Inside a robot's forearm, two hypoid pinion shafts need one rigid case that also holds their spur gears in oil. Take x = 0 at the middle of the forearm's seat, a flat 40 mm long at y = -76, with y and z from the forearm's axis: the shafts lie at (-90, 20) and (-94, -20), in pairs of 37 x 12 and 28 x 8 mm bearings, the first with up to 6 kN of thrust; an idler 72 mm across turns at (-50, -4), a lid with two motors joins at x = -61, one with a 26 mm pinion that reaches in at (-3, 0) to drive the idler, and the crown wheels begin at x = 45. The oil must not pass x = 0 toward the dry motor room, a cover with a sealing bar lies on the case there at y = -112, the opening for fitting it spans z = -48 to 48, but at x = 0 its walls slope in to z = ±46.1 toward the seat, and 1,200 cases a year are wanted.

Shaft position sets the tooth contact, so the case is milled from one block of 6061-T6 and bored from both ends. A casting would need the same bores and a pattern as well.

Each shaft's bearings are 54 mm apart, which holds the overhung pinion steady. The front ones sit in the end face at x = 39, 6 mm short of the crown wheels. The rear part is deeper and forms the spur gears' room behind an 8 mm wall.

Four M8 screws and two 8 mm dowels hold the case on its seat. One dowel sits in a slot along x, so the other would take all the thrust if the screws slipped. The thrust also acts 20 mm to the side of the dowels, which are 24 mm apart, and so presses each sideways with 6 kN x 20 / 24 = 5 kN. Together that is √(6² + 5²) = 7.8 kN, and 7.8 kN / 50 mm² = 156 MPa, which a hardened pin bears.

A groove 4.5 mm wide and 2.5 mm deep runs round three sides at x = 0 for a rubber seal. The cover's bar closes the fourth.

The model, in FreeCAD:

```python
"""Shaft carrier. The middle of the forearm's seat, x = 0 in the text, is x = 744 here; y and z are the same."""

import math
import FreeCAD as App
import Part
from FreeCAD import Vector

CENTRE = (0, 0)


def polar(radius, angle, about=CENTRE):
    return about[0] + radius * math.cos(math.radians(angle)), about[1] + radius * math.sin(math.radians(angle))


def bearing_to(a, b):
    return math.degrees(math.atan2(b[1] - a[1], b[0] - a[0]))


def box(u0, v0, u1, v1):
    return [(u0, v0), (u1, v0), (u1, v1), (u0, v1)]


def both_sides(half):
    """Corners that are symmetric about the first axis."""
    return [(u, -v) for u, v in half] + half[::-1]


def sign(side):
    return -1 if side[0] == "-" else 1


def point(side, spot, level):
    u, v = spot
    if side[-1] == "X":
        return Vector(level, u, v)
    if side[-1] == "Y":
        return Vector(u, level, v)
    return Vector(u, v, level)


SQUEEZE = 0.2  # share by which O-rings and gaskets are squeezed

# Bearings: outside, width
J5_SHAFT_BEARING = (37, 12)  # 7301 B, back to back against the pinion's thrust of 2.3 kN rated and 6 kN peak
J6_SHAFT_BEARING = (28, 8)  # 7001, back to back

# Gears: module, teeth
WRIST_PINION, IDLER = (1, 24), (1, 70)


def tip(gear):
    return gear[0] * (gear[1] + 2)


def centres(a, b):
    return a[0] * (a[1] + b[1]) / 2


SIDE_RIM = -112
GASKET_SHEET = 1
GASKET = (1 - SQUEEZE) * GASKET_SHEET
J5_SHAFT, J6_SHAFT = (-90, 20), (-94, -20)  # hypoid offsets
J6_MOTOR = (-3, 0)
IDLER_AT = polar(centres(IDLER, WRIST_PINION), bearing_to(J6_SHAFT, J6_MOTOR)
                 + math.degrees(math.acos(math.dist(J6_SHAFT, J6_MOTOR) / 2 / centres(IDLER, WRIST_PINION))), J6_SHAFT)
J6_MOTOR_FACE, CARRIER_BACK, CARRIER_FLOOR, CARRIER_WALL, BULKHEAD, CARRIER_FRONT = 670, 683, 702, 710, 744, 783
CARRIER_HALF, CARRIER_OUTER, CARRIER_UNDER, CARRIER_INNER = 46, -116, -68, 28
SADDLE = -76
SADDLE_HALF = 20
GROOVE_WIDTH = 4.5
GROOVE_DEPTH = 2.5
SHAFT_SPACER, PINION_ROOM = 54, 30
DOWEL_SEAT = {4: 3.98, 5: 4.98, 6: 5.98, 8: 7.97, 10: 9.97, 12: 11.97}  # the hole that keeps a dowel
DOWEL_SLIP, DOWEL_TRAVEL = 0.02, 0.6  # the piece that is set on two dowels has a hole and a slot: their width over the nominal size, and the slot's room each way
PITCH = {3: 0.5, 4: 0.7, 5: 0.8, 6: 1, 8: 1.25, 10: 1.5, 12: 1.75}
CLEARANCE = {3: 3.4, 4: 4.5, 5: 5.5, 6: 6.6, 8: 9, 10: 11, 12: 13.5}
SPOT_FACE = {3: 6.5, 4: 8, 5: 10, 6: 12, 8: 15, 10: 18, 12: 21}


def rod(side, spot, d, start, end, end_d=None):
    """A cylinder or cone between two levels."""
    base, direction = point(side, spot, start), point(side, CENTRE, end - start)
    if end_d:
        return Part.makeCone(d / 2, end_d / 2, abs(end - start), base, direction)
    return Part.makeCylinder(d / 2, abs(end - start), base, direction)


def slab(side, u0, v0, u1, v1, start, end):
    size = point(side, (u1 - u0, v1 - v0), abs(end - start))
    return Part.makeBox(size.x, size.y, size.z, point(side, (u0, v0), min(start, end)))


def bore(side, spot, d, top, floor, lead=0):
    solids = [rod(side, spot, d, top, floor)]
    if lead:
        solids.append(rod(side, spot, d + 2 * lead, top, top - sign(side) * 2 * lead, d - 2 * lead))
    return solids


def holes(side, spots, d, top, floor):
    return [rod(side, spot, d, top, floor) for spot in spots]


def taps(bolts):
    side, spots, d, length, head, face = bolts
    depth = math.ceil(length - abs(head - face) + 1.5 * PITCH[d])
    core = round(d - PITCH[d] + 0.001, 1)
    end = face - sign(side) * depth
    floor = end - sign(side) * 2 * PITCH[d]
    return [s for spot in spots for s in (rod(side, spot, d, face, end), rod(side, spot, core, end, floor))]


def sunk(bolts, top):
    side, spots, d, length, head, face = bolts
    return holes(side, spots, SPOT_FACE[d], top, head) + holes(side, spots, CLEARANCE[d], head, face)


# Sets of socket cap screws: side that the heads look toward, spots, d, length, level under the heads, level where the thread is entered
HOLDER_SCREWS = ("-X", [*both_sides([(-110, 39.5), (-22, 39.5), (18, 39.5)]), (-64, 39.5), (-78, -39.5)], 4, 25, J6_MOTOR_FACE, CARRIER_BACK)
CARRIER_SCREWS = ("-Y", box(BULKHEAD - 12, -36.5, BULKHEAD + 12, 36.5), 8, 40, SIDE_RIM + 9, SADDLE)
HOLDER_DOWELS, CARRIER_DOWELS = [(0, -38), (-110, -3)], [(BULKHEAD + x, 0) for x in (-12, 12)]
BAR_SCREW = ("-Y", [(BULKHEAD, 0)], 4, 14, SIDE_RIM - GASKET - 4, SIDE_RIM)  # draws the bar of the side cover onto the shaft carrier


def hole_and_slot(spots, d, top, floor):
    """The seats for a pair of dowels: a reamed hole places the piece, and a slot in line with it keeps it from turning."""
    hole, (u, v) = spots
    half = (d + DOWEL_SLIP) / 2
    slot = slab("+Y", u - half - DOWEL_TRAVEL, v - half, u + half + DOWEL_TRAVEL, v + half, top, floor)
    slot = slot.makeFillet(d / 2 - 0.2, [e for e in slot.Edges if e.BoundBox.YLength > 1])
    return [rod("+Y", hole, d + DOWEL_SLIP, top, floor), slot]


SEAL_ROOT = CARRIER_HALF - GROOVE_DEPTH


def rear_seat(bearing):
    """Where the rear bearing of a hypoid pinion meets its shoulder."""
    return CARRIER_FRONT - bearing[1] - SHAFT_SPACER


def shaft_bores(side, spot, bearing, top, floor):
    """A bearing's seat, with a relief so that only the outer ring bears on the shoulder."""
    return bore(side, spot, bearing[0], top, floor, 0.5) + holes(side, [spot], round(0.84 * bearing[0]), floor, floor - sign(side))


def across_carrier(side, x0, x1, top, floor):
    return slab(side, x0, -CARRIER_HALF - 1, x1, CARRIER_HALF + 1, top, floor)


SHAFTS = [(J5_SHAFT, J5_SHAFT_BEARING), (J6_SHAFT, J6_SHAFT_BEARING)]
GROOVE = BULKHEAD - GROOVE_WIDTH / 2, BULKHEAD + GROOVE_WIDTH / 2

cuts = []
for spot, d in ((IDLER_AT, tip(IDLER) + 3), (J5_SHAFT, J5_SHAFT_BEARING[0] + 3), (J6_SHAFT, PINION_ROOM + 1), (J6_MOTOR, PINION_ROOM)):
    cuts += bore("-X", spot, d, CARRIER_BACK, CARRIER_FLOOR)
for spot, b in SHAFTS:
    cuts += shaft_bores("-X", spot, b, CARRIER_FLOOR, rear_seat(b))
cuts += holes("-X", [J6_MOTOR], 17, CARRIER_FLOOR, CARRIER_WALL - 2.5)
cuts += holes("-X", [IDLER_AT], DOWEL_SEAT[12], CARRIER_FLOOR, CARRIER_WALL + 1)
cuts += holes("-X", [J5_SHAFT, J6_SHAFT], 18, rear_seat(J5_SHAFT_BEARING), CARRIER_FRONT - J6_SHAFT_BEARING[1])
cuts += taps(HOLDER_SCREWS)
cuts += holes("-X", HOLDER_DOWELS, 5, CARRIER_BACK, CARRIER_BACK + 8)
for side in ("+Z", "-Z"):
    cuts.append(slab(side, GROOVE[0], CARRIER_OUTER - 4, GROOVE[1], SADDLE + 4, sign(side) * CARRIER_HALF, sign(side) * SEAL_ROOT))
cuts.append(across_carrier("-Y", CARRIER_WALL, CARRIER_FRONT + 12, CARRIER_OUTER, SIDE_RIM))
cuts += sunk(CARRIER_SCREWS, SIDE_RIM)
cuts += taps(BAR_SCREW)
cuts.append(slab("+X", CARRIER_UNDER, -58, CARRIER_INNER + 12, 58, CARRIER_FRONT, CARRIER_WALL))
for spot, b in SHAFTS:
    cuts += shaft_bores("+X", spot, b, CARRIER_FRONT, CARRIER_FRONT - b[1])
cuts.append(across_carrier("+Y", BULKHEAD - SADDLE_HALF - 3, BULKHEAD + SADDLE_HALF + 3, CARRIER_UNDER, SADDLE))
cuts.append(across_carrier("+Y", *GROOVE, SADDLE, SADDLE - GROOVE_DEPTH))
cuts += hole_and_slot(CARRIER_DOWELS, 8, SADDLE, SADDLE - 16)

block = Part.makeBox(CARRIER_FRONT - CARRIER_BACK, CARRIER_INNER - CARRIER_OUTER, 2 * CARRIER_HALF,
                     Vector(CARRIER_BACK, CARRIER_OUTER, -CARRIER_HALF))

result = block.cut(cuts)
Part.show(result)
```
